A 2 kg crawler pulls its tether through wet, greasy sewers from 100 mm bore, and its grip depends on this tyre. The axle runs 33 mm above a flat floor, and the wheel's inner side is 23.5 mm from the crawler's middle. The tyre is clamped on a 29 mm barrel between two discs, each 35.5 mm across and 2.5 mm thick, that stand 8.5 mm apart and are flush with the wheel's two sides; the barrel has three half-round notches of 5 mm diameter centred on a 30 mm circle. Each wheel passes up to 0.76 N m and may be pressed down with 110 N, and we wear through tyres, so count on 800 a year plus spares.

In a 100 mm bore the wall rises at 31° where the tyre meets it, so a flat tread would ride on its outer edge. I keep a flat land only 2.5 mm wide at 66 mm diameter, then let the tread fall away in a 30 mm radius that starts at 33°. The tyre touches 26 mm from the crawler's middle, and the rest of it stays clear of the wall.

Thirty slots, 2.3 mm wide and 3.3 mm deep at the land, give edges that cut through slime. They run out through both sides, so dirt can leave.

Nitrile stands grease and oil, and compression moulding needs only a simple two-part mould.

The web is 9 mm thick and is squeezed to 8.5 mm between the discs. Its 28.3 mm bore stretches over the barrel, and three moulded keys, 5.25 mm across, fill the notches, so torque doesn't rely on the clamping alone.

The part in CadQuery (millimetres):

```python
"""Tyre. The flat inner side lies on z = 0; the crown follows the wall of the pipe."""

import cadquery as cq

AXLE_Z = 33
TYRE_D = 2 * AXLE_Z
TYRE_W = 13.5
TREAD_W, CROWN_R, TYRE_FACE_D = 2.5, 30, 40
SLOTS, SLOT_W, SLOT_DEPTH, SLOT_END_DEPTH = 30, 2.3, 3.3, 2
TYRE_PINCH, TYRE_STRETCH = 0.25, 0.7  # the web is squeezed from each side, and stretched over the hub
TYRE_SEAT_PLAY = 0.3
DISC_D, DISC_T = 35.5, 2.5
HUB_SCREWS = 3
BARREL_D = 29
KEY_D, KEY_PCD = 5, 30  # the tyre's three keys

rim, face, web = TYRE_D / 2, TYRE_FACE_D / 2, DISC_T - TYRE_PINCH
seat, bore = (DISC_D + TYRE_SEAT_PLAY) / 2, (BARREL_D - TYRE_STRETCH) / 2
tyre = (
    cq.Workplane("XZ")
    .polyline([(face, TYRE_W), (seat, TYRE_W), (seat, TYRE_W - web), (bore, TYRE_W - web), (bore, web), (seat, web), (seat, 0), (rim, 0), (rim, TREAD_W)])
    .radiusArc((face, TYRE_W), -CROWN_R)
    .close()
    .revolve(360, (0, 0), (0, 1))
)
keys = (
    cq.Workplane("XY", origin=(0, 0, web))
    .polarArray(KEY_PCD / 2, 180, 360, HUB_SCREWS)
    .circle(KEY_D / 2 + TYRE_PINCH / 2)
    .extrude(TYRE_W - 2 * web)
)
tyre = tyre.union(keys)

start, end = (rim - SLOT_DEPTH, TREAD_W / 2), (face - 0.5, TYRE_W - SLOT_END_DEPTH)
slot = (
    cq.Workplane("XZ")
    .moveTo(*start)
    .radiusArc(end, -CROWN_R)
    .lineTo(face - 0.5, TYRE_W + 1)
    .lineTo(rim + 1, TYRE_W + 1)
    .lineTo(rim + 1, -1)
    .lineTo(rim - SLOT_DEPTH, -1)
    .close()
    .extrude(SLOT_W / 2, both=True)
)
for i in range(SLOTS):
    tyre = tyre.cut(slot.rotate((0, 0, 0), (0, 0, 1), (i + 0.5) * 360 / SLOTS))

result = tyre
```
